In a needle-laying head, this part hangs from a beam and holds the guide of a small ejector. Take the drum's axis as datum, x away from the needle hopper, z up. The beam's face spans z = 118 to 140 and x = -138 to 47, with M5 threads at x = -129, -62 and 36 and 6 mm dowels at x = -95 and 0, all at z = 128. As one looks at this face, x points to the right.

The ejector guide, 30 mm wide, has M4 threads at x = ±10, z = -28. A 14 mm pusher on the axis sends its tapered nose through the part's plane; if it jams, it pushes on the guide with 294 N just below the axis. The hopper's cover, right of x = -138 up to x = -28 and below z = 112, must slide off past the part. A sensor bar is to be screwed to the edge at x = 47, z = -25. Behind the beam's face there is 15 mm. Twenty a year.

The cover decides the outline. A full plate would trap it, so I cut an L: a leg from x = -26 to 47 hangs down to the guide, and a bar above z = 114 runs along the beam. Both pass the cover by 2 mm. The inner corner between them is rounded to 5.5 mm, and there the cover's sharp corner passes by only 0.55 mm.

Thickness is 12 mm of the 15 mm available. In a jam, 294 N acts about 100 mm below the weakest section, which two tooling holes leave 61 mm wide, and bends it at about 20 MPa. Milled C45 takes that easily, and nickel keeps it from rusting. By prying, the nearest M5 screw sees about 2.9 kN, or 205 MPa.

Screw heads are sunk in the far face so that none stands into the gap behind. Two dowel holes set the plate on the beam, because the ejector must meet the needle's end. A 17 mm hole clears even the pusher's full 14 mm. The side edge has an M4 thread for the sensor bar.

CAD program (build123d, mm):

```python
"""Rear back plate."""

import math
from build123d import *

X = Vector(1, 0, 0)
Y = Vector(0, 1, 0)
FOOTED = (Align.CENTER, Align.CENTER, Align.MIN)


def pm(size, about=0):
    return about - size, about + size


def grid(xs, ys, zs):
    """Every point that the given values of x, y and z make."""
    xs, ys, zs = (v if isinstance(v, (tuple, list)) else (v,) for v in (xs, ys, zs))
    return [(x, y, z) for x in xs for y in ys for z in zs]


PITCH = {3: 0.5, 4: 0.7, 5: 0.8, 6: 1, 8: 1.25, 10: 1.5, 12: 1.75, 16: 2, 24: 3}
TAP_DRILL = {3: 2.5, 4: 3.3, 5: 4.2, 6: 5, 8: 6.8, 10: 8.5, 12: 10.2, 16: 14, 24: 21}
CLEAR = {3: 3.4, 4: 4.5, 5: 5.5, 6: 6.6, 8: 9, 10: 11, 16: 17.5}
SINK_D = {3: 6.5, 4: 8, 5: 10, 6: 11, 8: 15, 10: 18, 16: 26}
SINK = {3: 3.5, 4: 4.5, 5: 5.5, 6: 6.5, 8: 9, 10: 11, 16: 17}
DRILL_POINT = 140
LEAD_IN = 0.5
HEAD_X, HEAD_Z, PLATE_T, HEAD_GAP = (-138, 47), (-35, 137), 12, 44
BACK_Y = PLATE_T + HEAD_GAP
BACK_LEG_X, BACK_BAR_Z, TOOLING_HOLES = -26, 114, grid((-12, 33), 0, (20, 95)) + [(-112, 0, 125)]
PLATE_SCREWS = grid((-129, -62, 36), 0, 128)
PLATE_DOWELS = grid((-95, 0), 0, 128)
DRUM_D = 100
PUSHER_D = 14
GUIDE_SCREWS = grid(pm(10), 0, -28)
HOLDER_Z = -DRUM_D / 4
HOLDER_SCREW_Y = (PLATE_T / 2, BACK_Y + PLATE_T / 2)


def facing(at, way, across=None):
    """A place at a point, with its z along way."""
    return Plane(origin=at, x_dir=across, z_dir=way).location


def on(points, x=None, y=None, z=None):
    """The points of a pattern, moved into one face."""
    return [tuple(p if v is None else v for p, v in zip(point, (x, y, z))) for point in points]


def front(y):
    """The plane at y, with x to the right and z up."""
    return Plane.XZ.offset(-y)


def pegs(points, way, d, length, mode=Mode.ADD):
    with Locations(*[facing(p, way) for p in points]):
        Cylinder(d / 2, length, align=FOOTED, mode=mode)


def bores(points, way, d, depth):
    pegs(points, way, d, depth, Mode.SUBTRACT)


def cones(points, way, d0, d1, depth):
    with Locations(*[facing(p, way) for p in points]):
        Cone(d0 / 2, d1 / 2, depth, align=FOOTED, mode=Mode.SUBTRACT)


def drilled(points, way, d, depth):
    """Blind holes that end in the drill's point."""
    bores(points, way, d, depth)
    cones([Vector(p) + way * depth for p in points], way, d, 0, d / 2 / math.tan(math.radians(DRILL_POINT / 2)))


def tapped(points, way, m, depth):
    """Blind threads, drilled two pitches deeper."""
    drilled(points, way, TAP_DRILL[m], depth + 2 * PITCH[m])
    bores(points, way, m, depth)


def counterbored(points, way, m, through):
    bores(points, way, CLEAR[m], through)
    bores(points, way, SINK_D[m], SINK[m])


def seats(points, way, d, depth):
    """Reamed or bored holes with a lead-in."""
    bores(points, way, d, depth)
    cones(points, way, d + 2 * LEAD_IN, d, LEAD_IN)


def outline(points, plane=Plane.XY, corners=(), radius=0):
    """A polygon, with the corners of those numbers rounded."""
    with BuildSketch() as sketch:
        Polygon(*points, align=None)
        if corners:
            fillet([sketch.vertices().sort_by_distance((*points[k], 0))[0] for k in corners], radius)
    return plane * sketch.sketch


def make_back_plate():
    """Carries the ejector, and leaves the hopper's cover free."""
    (left, right), (low, top), back = HEAD_X, HEAD_Z, BACK_Y + PLATE_T
    shape = [(BACK_LEG_X, low), (right, low), (right, top), (left, top), (left, BACK_BAR_Z), (BACK_LEG_X, BACK_BAR_Z)]
    with BuildPart() as part:
        extrude(outline(shape, front(BACK_Y), (2, 5), 5.5), PLATE_T, dir=Y)
        bores([(0, back, 0)], -Y, PUSHER_D + 3, PLATE_T)
        counterbored(on(PLATE_SCREWS, y=back), -Y, 5, PLATE_T)
        seats(on(PLATE_DOWELS, y=back), -Y, 6, PLATE_T)
        counterbored(on(GUIDE_SCREWS, y=back), -Y, 4, PLATE_T)
        bores(on(TOOLING_HOLES, y=back), -Y, 6, PLATE_T)
        tapped([(right, HOLDER_SCREW_Y[1], HOLDER_Z)], -X, 4, 10)
    return part.part


piece = make_back_plate()

with BuildPart() as part:
    add(piece)
    mirror(about=Plane.XZ, mode=Mode.REPLACE)

result = part.part
```
